Screws reach our robot's nose through a plastic hose, and the hose needs a firm end that comes off quickly when a screw jams.

Measured from the nose's mouth:
- The nose has a hole 8 mm in diameter and 8 mm deep, then the drill's 118° cone, which narrows it to a 6 mm bore. An M4 set screw presses in from the side, 4 mm down.
- The hose is 8 mm outside and 6 mm inside, and is held with a one-ear clamp, 5 mm wide, for about 10.5 mm.

The screws are M3, up to 10 mm long, with 5.6 mm heads, blown at 5 bar. They must meet no edge on the way down. One pipe goes into each robot, so 20 a year.

What matters is an even bore from hose to nose. I drill it 6 mm right through, the same as its neighbours, and sink the hose into a socket 8 mm wide and 10 mm deep, so the hose's end butts on a step of its own wall thickness and the heads slide past.

It is turned from stainless 303 bar, which cuts cleanly in a long, thin bore. The lower end is a spigot, 7.9 mm in diameter and 7.5 mm long, half a millimetre short of the cone in the hole, so the 10 mm shoulder always seats first. That leaves the one break in the bore, 1.1 mm long with the cone, which leads the screws back in. Air at 5 bar pushes it out with 0.5 x 50 = 25 N at most, which one set screw holds. 0.2 N m is enough: it presses with about 250 N, and at a friction of 0.15 on both sides that grips with 75 N. Turn it no harder, as the spigot's wall is only 0.95 mm and would dent into the bore. Loosen that, and the pipe comes out with the hose still on.

The socket's wall is 1 mm. A 2 mm slit across it, 8 mm deep, lets the clamp close it on the hose; the last 2 mm stay whole. The heads have only 0.4 mm to spare in the hose, so pinch the ear just until the hose holds, and see that a screw still drops through. Overall length is 36 mm.

The part in CadQuery (millimetres):

```python
"""Feed pipe. z runs from the spigot's foot up toward the hose; the nose's mouth is at z = 7.5."""

import cadquery as cq

NOSE_BORE = 6.2
FEED_PIPE = (8, 36)
FEED_SOCKET = (10, 10)
FEED_SPIGOT = (7.9, 7.5)
FEED_SLIT = (2, 8)

pipe = (
    cq.Workplane("XY")
    .circle(FEED_SPIGOT[0] / 2)
    .extrude(FEED_SPIGOT[1])  # one set screw frees it from the nose, to clear a jam
    .faces("<Z")
    .chamfer(0.3)
    .faces(">Z")
    .workplane()
    .circle(FEED_SOCKET[0] / 2)
    .extrude(FEED_PIPE[1] - FEED_SPIGOT[1])
    .faces(">Z")
    .workplane()
    .cboreHole(NOSE_BORE - 0.2, FEED_PIPE[0], FEED_SOCKET[1])  # for the 8 mm feed hose
)

# slit, so that the ear clamp closes the socket on the hose
slit = (
    cq.Workplane("YZ", origin=(0, 0, FEED_PIPE[1]))
    .slot2D(2 * FEED_SLIT[1], FEED_SLIT[0], 90)
    .extrude(FEED_SOCKET[0], both=True)
)

result = pipe.cut(slit)
```
